Wanted: the pinion for a 400 W servo motor, first gear of a wheel drive. Distances run from the motor's flange face.

The 14 mm shaft has a shoulder at 5 mm and ends at 30 mm. Its key is 5 mm wide, lies from 6 to 16 mm and stands 2 mm proud. The mating gear has 66 teeth, module 1, 20°, unshifted. Its axis is 44 mm away and its teeth lie from 19.5 to 29.5 mm. A separate collar, 19 mm bore and 12 mm long, sits from 5.5 to 17.5 mm. Its M4 set screw, at 11.5 mm and opposite the key, must bear on the shaft.

Everything turns inside a 33 mm bore and comes out through it with the motor. Peak torque is 3.8 N m, at speeds up to 3,000 rpm, in grease, for 10,000 hours. 600 a year.

The centre distance leaves 88 − 66 = 22 teeth, with a root 19.5 mm across. Over a 14 mm bore that is a rim of only 2.75 mm. A keyway under the teeth would leave 0.75 mm above the key, so key and teeth get separate lengths.

The pinion is 25 mm long. The outer 11 mm carries the teeth, which overlap the gear by 0.5 mm at each end. The rest is a plain sleeve, 18.96 mm across, with the keyway cut right through its wall as an open slot 11.5 mm long. The collar closes over it and keeps the key in. Opposite the slot, a 4.5 mm hole lets the collar's set screw reach the shaft.

Tooth force is 3.8 / 0.011 = 345 N on 10 mm of face. For long life at 3,000 rpm I choose 16MnCr5, turned, slotted and hobbed, with case-hardened teeth and a ground bore. At 24 mm over the tips it passes easily through the 33 mm bore.

CAD program (build123d, mm):

```python
"""Motor pinion. z runs outward from the shaft's shoulder, so z = 0 lies 5 mm from the motor's flange face; the key is on +x."""

from math import acos, cos, degrees, hypot, pi, radians, sin, tan
from build123d import *

REGISTER = 0.04
CLEAR = {3: 3.4, 4: 4.5, 5: 5.5, 6: 6.6}
EDGE = 0.5  # lead-in chamfer
MODULE, BACKLASH = 1, 0.06
PINION_Z = 22
MOTOR_SHAFT = 14
PINION_L, PINION_FACE, PINION_SLEEVE, PINION_SLOT, PINION_SCREW_Z = 25, 11, 19, 11.5, 6.5
MOTOR_KEY = (5, 5, 10)


def polar(r, angle):
    return (r * cos(radians(angle)), r * sin(radians(angle)))


def tip_d(teeth, module=MODULE, shift=0):
    return module * (teeth + 2 + 2 * shift)


def broken(points):
    """(d, z) corners as (r, z, arc radius or 0). A third number breaks a corner: a chamfer, or if negative a radius."""
    flat, out = [Vector(p[0] / 2, p[1]) for p in points], []
    for k, p in enumerate(points):
        if len(p) == 2:
            out.append((flat[k].X, flat[k].Y, 0))
            continue
        before, after = (flat[k] + (flat[j % len(flat)] - flat[k]).normalized() * abs(p[2]) for j in (k - 1, k + 1))
        left = (flat[k] - before).cross(after - flat[k]).Z > 0
        out += [(before.X, before.Y, 0), (after.X, after.Y, 0 if p[2] > 0 else p[2] if left else -p[2])]
    return out


def half_section(outside, inside=None):
    """A turned piece's section, from its outside and its bore, both listed along z."""
    inside = inside or [(0, outside[0][1]), (0, outside[-1][1])]
    path = broken(outside + inside[::-1])
    with BuildSketch(Plane.XZ, mode=Mode.PRIVATE) as section:
        with BuildLine():
            for a, b in zip(path[-1:] + path, path):
                if b[2]:
                    RadiusArc(a[:2], b[:2], b[2])
                elif hypot(b[0] - a[0], b[1] - a[1]) > 1e-6:
                    Line(a[:2], b[:2])
        make_face()
    return section.sketch


def plain(d, length, edge=EDGE):
    return [(d, 0, edge), (d, length, edge)] if edge else [(d, 0), (d, length)]


def flank(teeth, module, shift, backlash, root, tip, blend=0.3):
    """One flank of a 20 degree involute tooth as (radius, degrees off the tooth's middle), from the root to the tip."""
    pitch, pressure = module * teeth / 2, radians(20)
    base = pitch * cos(pressure)
    half = (module * (pi / 2 + 2 * shift * tan(pressure)) - backlash) / (2 * pitch) + tan(pressure) - pressure
    start = max(base, root / 2 + blend * module)
    radii = [start + (tip / 2 - start) * (k / 4) ** 1.3 for k in range(5)]
    points = [(r, degrees(half - tan(acos(base / r)) + acos(base / r))) for r in radii]
    return [(root / 2, points[0][1] + degrees(0.7 * blend * module / pitch))] + points if blend else points


def pattern_of_gaps(teeth, side, back, z):
    """One gap, drawn from its flank and closed at the radius `back`, and patterned round on the plane at z."""
    with BuildSketch(mode=Mode.PRIVATE) as gap:
        with BuildLine():
            low, high = [polar(r, -a) for r, a in side], [polar(r, a) for r, a in side]
            Spline(low)
            Spline(high)
            Line(low[0], high[0])
            Polyline(low[-1], polar(back, -side[-1][1]), polar(back, side[-1][1]), high[-1])
        make_face()
    with BuildSketch(Plane.XY.offset(z), mode=Mode.PRIVATE) as gaps:
        with PolarLocations(0, teeth, 180 / teeth):
            add(gap.sketch)
    return gaps.sketch


def tooth_gaps(teeth, z, module=MODULE, shift=0, backlash=BACKLASH):
    """All that a hob takes off a blank; the first tooth lies on +x."""
    tip = tip_d(teeth, module, shift)
    side = flank(teeth, module, shift, backlash, tip - 4.5 * module, tip + 0.1 * module)
    return pattern_of_gaps(teeth, [(r, 180 / teeth - a) for r, a in side], tip / 2 + 1, z)


def keyseat(key, z, floor):
    """The outline of a round-ended key along z, on the plane x = floor."""
    with BuildSketch(Plane.YZ.offset(floor), mode=Mode.PRIVATE) as seat:
        with Locations((0, z)):
            SlotOverall(key[2], key[0], rotation=90)
    return seat.sketch


def radial(angle, r, z):
    """A place on a cylinder, with its z pointing outward."""
    return Rot(0, 0, angle) * Pos(r, 0, z) * Rot(0, 90, 0)


PINION_NECK = PINION_L - PINION_FACE
MOTOR_PINION = ([(PINION_SLEEVE - REGISTER, 0, EDGE), (PINION_SLEEVE - REGISTER, PINION_NECK), (tip_d(PINION_Z), PINION_NECK, 0.3), (tip_d(PINION_Z), PINION_L, 0.3)],
                plain(MOTOR_SHAFT, PINION_L))

with BuildPart() as pinion:
    revolve(half_section(*MOTOR_PINION), Axis.Z)
    extrude(tooth_gaps(PINION_Z, PINION_NECK), PINION_FACE, mode=Mode.SUBTRACT)
    # the keyway is an open slot in the sleeve, so that the rim under the teeth stays whole
    extrude(keyseat((*MOTOR_KEY[:2], 2 * PINION_SLOT), 0, 0), PINION_SLEEVE, mode=Mode.SUBTRACT)
    with Locations(radial(180, PINION_SLEEVE / 2, PINION_SCREW_Z)):
        Hole(CLEAR[4] / 2, PINION_SLEEVE / 2)

result = pinion.part
```
